Design the lower case half of a pluggable optical module, 200,000 a year, shielding and heat-conducting. Datum: nose face x=0, underside z=0, centreline y=0, in mm; seam z=6.75.

- Cage, from x=20: width 18.35, sink face z=1.5, tip x=72.4, stop face x=68.2, latch shoulders x=38.6 (125 N). Connector enters behind x=65.1, above z=4.15.
- Latch strips: 0.4 thick, z 2.6–8.6, flush with the sides, dipping 1 before the shoulders; tips z 4.6–6.6 to x=40.9; bridge under the nose to x=7.2.
- Springs: diameter 1.8, x 16.5–25.3, y ±7.6, z=5.6.
- Port: 14.5 x 9.5 about z=6; flange 15.5, x 9.6–11.2. Ferrule keeper, 7 x 3, ends at x=14.5, pushes 11.8 N rearward; behind it two pin heads, diameter 0.7, at y ±2.3 to x=15.1, and the ribbon.
- Board: on the seam, 1 thick, hole 3.3 at x=63.4, notches 2.3 at x=39.5; 60 N forward. Optics hang 4.2 below.
- Pads: 10.6 x 2.3 x 0.5 at x=50.3, y ±5.95, squeezed 20%.
- Gaskets: 0.5 x 0.8 beads along both sides of the room for ribbon and board, x 16–63; ridges on the cover, 0.6 wide and 0.4 high, enter their channels and squeeze them 20%.
- M1.6 screws: (13.4, ±6.9), (63.4, 0).

The half must shield, carry heat and hold many small features, so I choose zinc die casting with nickel plating. Only the three screw holes need drilling and tapping.

The rooms for port and optics open toward the seam with 1.5° of draft. The floor is 0.85 mm, which leaves 4.4 mm under the board for optics of 4.2 mm. The side grooves open outward and upward. Their floor steps in early, so that the latch strips can be lowered 7.5 mm forward and slid home.

A 3.2 mm boss passes through the board's hole. With 0.05 mm of play it meets the board before the ribs in the notches do, and takes the push: 60/(3.2 x 1) = 19 MPa. The ribs steady the board's front end sideways.

Pedestals end 0.4 mm below the board, so the 0.5 mm pads are squeezed 20%. A bulkhead behind the port backs the keeper and lets the ribbon through a 3.8 mm slot. Channels 0.7 mm wide and 1.04 mm deep hold the gaskets.

The model, in CadQuery:

```python
"""Shell. The heat-sink side, which carries all the rest."""

from math import radians, tan
import cadquery as cq

WIDTH, HEIGHT = 18.35, 8.5
NOSE_L, NOSE_STEP = 20, 1.5
LENGTH = NOSE_L + 52.4
SINK_Z, LABEL_Z, NOSE_H = NOSE_STEP, NOSE_STEP + HEIGHT, HEIGHT + 2 * NOSE_STEP
STOP_X = LENGTH - 4.2  # meets the cage's stop tab
SHOULDER_X = STOP_X - 29.6  # the cage's latch flaps stand before it
SHOULDER_CHAMFER = 0.5  # leads a lifted flap off
STOP_W, STOP_DEPTH = 15, 1.5  # recess for the stop tab
WALL_END, OPENING = 65.1, 5.2  # the host's connector enters behind the walls
TONGUE_T = 0.65
TAIL_Z = LABEL_Z - TONGUE_T - OPENING
TAIL_HOLE, TAIL_HOLE_X, TAIL_HOLE_Y = 1.7, 69.3, 6.3
EDGE_R, CORNER_R, FLOOR_R = 0.25, 0.5, 0.3
DRAFT, CORE_DRAFT = 0.5, 1.5
CARD_T = 1
CARD_Z = LABEL_Z - 2.25
SEAM = CARD_Z - CARD_T
NECK_Y = 5.6
BOARD_Y = 7.1
BOARD_ROOF = CARD_Z + 0.15  # the cover clears the thickest card, 1.1
KEY_X, KEY_L, KEY_Y = 39.5, 2, 4.9  # ribs that stand in the board's notches
TRACK_ROOM = 0.3
THREAD = 1.6
PITCH = 0.35
HEAD_SUNK = 0.3
NOSE_SCREWS, REAR_SCREW = [(13.4, 6.9), (13.4, -6.9)], (63.4, 0)
NOSE_SCREW_L, REAR_SCREW_L, BOSS_D = 8, 5, 3.2
STRIP = 0.4
PLAY = 0.1
ARM_PLAY = 0.15
ARM_Z = 5.6
ARM_H = 6
BRIDGE_L = 7.2
DIP, DIP_FROM, DIP_TO = 1, 30.6, 36.8
ARM_END = SHOULDER_X - 0.4
TIP_H = 2
TIP_END = 40.9
RAMP_ANGLE = 28
FINGER_X = 25.3
GROOVE_Y = WIDTH / 2 - STRIP - ARM_PLAY
DIP_FLOOR_Y = WIDTH / 2 - STRIP - DIP - PLAY  # backs the dip while the tip lifts a flap
FIT_SHIFT = BRIDGE_L + 0.3  # the slider is lowered on this far forward, then pushed home
SPRING_D = 1.8
SPRING_X, SPRING_Y = 16.5, 7.6
AXIS_Z = 6
CATCH_X = 2
FACE_X = CATCH_X + 8.3  # where the ferrules meet
RECEPTACLE_W, RECEPTACLE_H = 14.5, 9.5
FLANGE_W, FLANGE_X, FLANGE_END = 15.5, 9.6, 11.2
MT_L = 4
MT_FLANGE_W = 7
MT_FLANGE_H = 3
PIN_D = 0.7
PIN_PITCH = 4.6
PIN_HEAD = 0.6
BOOT_W, BOOT_H = 3.6, 1.4  # room round the fibres where they leave a ferrule
KEEPER_X, KEEPER_T = FACE_X + MT_L, 0.2
LENS_X = 49
LENS_L = 6.6
PAD_END = LENS_X + LENS_L
SINK_PAD_L = 10.6
SINK_PAD_W = 2.3
SINK_PAD_GAP = 0.4
SINK_PAD_Y = BOARD_Y - SINK_PAD_W / 2
FLOOR, LEDGE_Y, NECK_ROOM, ROOM_Y = 0.85, 4.7, NECK_Y + PLAY, BOARD_Y + PLAY
SADDLE_X, BAY_X, BAY_END = KEEPER_X - 0.7, KEEPER_X + 2.9, WALL_END - 0.9
SEAT, SNOUT_ROOM, ROOM_PLAY = 0.1, 10, 0.25  # play at a seat's floor and, with the draft, at the seam
BAY = [(BAY_X, LEDGE_Y), (27, LEDGE_Y), (28, NECK_ROOM), (36.5, NECK_ROOM), (37.5, LEDGE_Y), (41.2, LEDGE_Y), (43.7, ROOM_Y), (BAY_END, ROOM_Y)]
CHANNEL_W = 0.7
RIDGE_H = 0.4
SEAM_LAND = 0.6
GASKET_H = 0.8
GASKET_SQUEEZE = 0.2
CHANNEL_Z, INSET = SEAM - RIDGE_H - GASKET_H * (1 - GASKET_SQUEEZE), SEAM_LAND + CHANNEL_W / 2
SEAM_PATH = [(BAY_X - INSET, 2.6), (BAY_X - INSET, LEDGE_Y + INSET), (26.6, LEDGE_Y + INSET), (27.6, NECK_ROOM + INSET),
             (41.6, NECK_ROOM + INSET), (43.1, ROOM_Y + INSET), (63.2, ROOM_Y + INSET)]


def lean(depth, angle=DRAFT):
    """What a drafted face gains over that depth."""
    return depth * tan(radians(angle))


def mirrored(half):
    """The whole outline from its +y half."""
    return [*((x, -y) for x, y in half), *half[::-1]]


def prism(outline, z0, z1, angle=DRAFT, r=0, end_r=0):
    """An outline at z0, with corners of r, that narrows by the draft angle on its way to z1."""
    plan = cq.Sketch().face(cq.Wire.makePolygon([cq.Vector(x, y, 0) for x, y in outline], close=True))
    if r:
        plan = plan.vertices().fillet(r)
    part = cq.Workplane("XY", origin=(0, 0, z0)).placeSketch(plan).extrude(z1 - z0, taper=angle)
    if end_r:
        part = part.faces(">Z" if z1 > z0 else "<Z").edges().fillet(end_r)
    return part


def pad(x0, x1, width, z0, z1, angle=DRAFT, r=0, end_r=0):
    """A drafted rectangle on the centre line."""
    return prism(mirrored([(x0, width / 2), (x1, width / 2)]), z0, z1, angle, r, end_r)


def side_groove(z, x0=-1):
    """Room for a slider's arm, from the seam to z."""
    side = WIDTH / 2 + 1
    dip_x0, dip_x1 = DIP_FROM - FIT_SHIFT, DIP_TO - FIT_SHIFT
    dip_run = (dip_x1 - dip_x0) / (GROOVE_Y - DIP_FLOOR_Y)
    ramp = tan(radians(RAMP_ANGLE))
    shoulder_y = WIDTH / 2 - SHOULDER_CHAMFER
    arm = prism([(x0, GROOVE_Y), (dip_x1, GROOVE_Y), (dip_x1, side), (x0, side)], SEAM, z)
    dip = prism([(dip_x0 - (side - GROOVE_Y) * dip_run, side), (dip_x1, DIP_FLOOR_Y), (SHOULDER_X, DIP_FLOOR_Y), (SHOULDER_X, side)], SEAM, z)
    shoulder = prism([(SHOULDER_X - 1, shoulder_y - ramp), (SHOULDER_X + (side - shoulder_y) / ramp, side), (SHOULDER_X - 1, side)], SEAM, z)
    return arm.union(dip).union(shoulder)


def side_notch(x0, x1, y, z):
    """A notch in the side, in to y and from the seam to z."""
    return prism([(x0, y), (x1, y), (x1, WIDTH), (x0, WIDTH)], SEAM, z)


def both_sides(part):
    return part.mirror("XZ", union=True)


def along_seam(width, height):
    """A drafted bar that hangs from the seam, along one side."""
    x0, y0 = SEAM_PATH[0]
    path = cq.Wire.makePolygon([cq.Vector(x, y, SEAM) for x, y in SEAM_PATH]).fillet(INSET)
    foot = width / 2 - lean(height, CORE_DRAFT)
    return (
        cq.Workplane("XZ", origin=(x0, y0, SEAM))
        .polyline([(-width / 2, 0), (-foot, -height), (foot, -height), (width / 2, 0)])
        .close()
        .sweep(path)
    )


def casting(nose_z, face_z, length):
    """What shell and cover share, from the seam outward: nose, body, rooms for port and board, and the ferrule's saddle."""
    out = 1 if face_z > SEAM else -1
    part = (
        pad(0, length, WIDTH + 2 * lean(NOSE_STEP), nose_z, SEAM)
        .cut(pad(NOSE_L, length + 1, 2 * WIDTH, nose_z, face_z))
        .edges("|X")
        .filter(lambda e: abs(e.Center().z - SEAM) > 1)
        .fillet(EDGE_R)
    )
    for x0, x1, width, radii in ((-1, FLANGE_END, RECEPTACLE_W + 2 * ROOM_PLAY, (CORNER_R, FLOOR_R)), (FLANGE_X, SADDLE_X, SNOUT_ROOM, (CORNER_R, FLOOR_R)),
                                 (FLANGE_X - ROOM_PLAY + SEAT, FLANGE_END + ROOM_PLAY + SEAT, FLANGE_W + 2 * ROOM_PLAY, (0.2, 0))):
        part = part.cut(pad(x0, x1, width, SEAM, AXIS_Z + out * (RECEPTACLE_H / 2 + SEAT), CORE_DRAFT, *radii))
    part = part.cut(prism(mirrored(BAY), SEAM, face_z - out * FLOOR, CORE_DRAFT, CORNER_R, FLOOR_R))
    part = part.cut(pad(SADDLE_X - 1, KEEPER_X + KEEPER_T + SEAT, MT_FLANGE_W + ROOM_PLAY, SEAM, AXIS_Z + out * (MT_FLANGE_H / 2 + SEAT), CORE_DRAFT))
    boss = cq.Solid.makeCone(BOSS_D / 2, BOSS_D / 2 + 0.1, abs(face_z - SEAM) - FLOOR, cq.Vector(*REAR_SCREW, SEAM), cq.Vector(0, 0, out))
    return part.union(cq.Workplane(obj=boss))


def track_relief(z0, z1):
    """Keeps the rear wall off the board's tracks."""
    return prism([(BAY_END - 1, BOSS_D / 2 + 0.2), (WALL_END + 1, BOSS_D / 2 + 0.2), (WALL_END + 1, BOARD_Y - 0.3), (BAY_END - 1, BOARD_Y - 0.3)], z0, z1)


def screw_holes():
    """Where each screw enters the shell, and where it ends."""
    return [*((*at, SEAM, NOSE_H - HEAD_SUNK - NOSE_SCREW_L) for at in NOSE_SCREWS), (*REAR_SCREW, BOARD_ROOF, LABEL_Z - HEAD_SUNK - REAR_SCREW_L)]


shell = casting(0, SINK_Z, LENGTH)

# Tail with the cage's stop face and two windows
shell = shell.cut(pad(WALL_END, LENGTH + 1, 2 * WIDTH, SEAM, TAIL_Z))
shell = shell.cut(pad(STOP_X, LENGTH + 2, STOP_W, SINK_Z, SINK_Z + STOP_DEPTH, CORE_DRAFT, CORNER_R))
window = pad(-TAIL_HOLE / 2, TAIL_HOLE / 2, TAIL_HOLE, TAIL_Z, SINK_Z + 1, CORE_DRAFT, 0.3)
for y in (TAIL_HOLE_Y, -TAIL_HOLE_Y):
    shell = shell.cut(window.translate((TAIL_HOLE_X, y, 0)))

# Ways for the slider's arms, tips and bridge, and the spring pockets
bridge_end = BRIDGE_L + lean(SEAM)
pocket = (SPRING_X - lean(SPRING_D), FINGER_X + 2 * STRIP, SPRING_Y - SPRING_D / 2 - PLAY)
for way in (side_groove(ARM_Z - ARM_H / 2 - ARM_PLAY), side_notch(-1, bridge_end, GROOVE_Y, -1), side_notch(*pocket, ARM_Z - SPRING_D / 2 - SEAT),
            side_notch(ARM_END - 1, TIP_END + 2 * PLAY, DIP_FLOOR_Y, ARM_Z - TIP_H / 2 - ARM_PLAY)):
    shell = shell.cut(both_sides(way))
shell = shell.cut(pad(-1, bridge_end, 2 * WIDTH, 0, STRIP + PLAY))
shell = shell.edges("|X").filter(lambda e: STRIP < e.Center().z < STRIP + 2 * PLAY).chamfer(EDGE_R)

# Room for the pins' heads, the ribbon's slot through the bulkhead, and the gaskets' channels
shell = shell.cut(pad(KEEPER_X, KEEPER_X + KEEPER_T + PIN_HEAD + 2 * PLAY, PIN_PITCH + PIN_D + 0.3, SEAM, AXIS_Z - 0.5, CORE_DRAFT))
shell = shell.cut(pad(KEEPER_X, BAY_X + 1, BOOT_W + 2 * PLAY, SEAM, AXIS_Z - BOOT_H / 2 - PLAY, CORE_DRAFT))
shell = shell.cut(both_sides(along_seam(CHANNEL_W, SEAM - CHANNEL_Z)))

# For the board: relief under its tracks, ribs for its notches, pedestals that take its heat, and the boss through its hole
shell = shell.cut(both_sides(track_relief(SEAM, SEAM - TRACK_ROOM)))
rib = pad(KEY_X - KEY_L / 2, KEY_X + KEY_L / 2, NECK_Y - KEY_Y, SEAM, CARD_Z, CORE_DRAFT, 0.3)
shell = shell.union(both_sides(rib.translate((0, (KEY_Y + NECK_Y) / 2, 0))))
pedestal_z0, pedestal_z1 = SINK_Z + FLOOR, SEAM - SINK_PAD_GAP
spread = lean(pedestal_z1 - pedestal_z0, CORE_DRAFT)
pedestal = pad(PAD_END - SINK_PAD_L - PLAY - spread, PAD_END + PLAY + spread, SINK_PAD_W + 1 + 2 * spread,
               pedestal_z0, pedestal_z1, CORE_DRAFT, CORNER_R + spread)
pedestal = pedestal.translate((0, SINK_PAD_Y + 0.5, 0)).intersect(pad(0, LENGTH, 2 * ROOM_Y + SEAM_LAND, SEAM, 0))
shell = shell.union(both_sides(pedestal))
boss = cq.Solid.makeCone(BOSS_D / 2, BOSS_D / 2 - lean(CARD_T, CORE_DRAFT), BOARD_ROOF - SEAM, cq.Vector(*REAR_SCREW, SEAM), cq.Vector(0, 0, 1))
shell = shell.union(cq.Workplane(obj=boss))
for x, y, top, tip in screw_holes():
    entry = cq.Workplane("XY", origin=(x, y, top))
    shell = shell.cut(entry.circle(THREAD / 2).extrude(-(top - tip + 1.5 * PITCH)))
    shell = shell.cut(entry.circle((THREAD - PITCH) / 2).extrude(-(top - tip + 3 * PITCH)))

result = shell
```
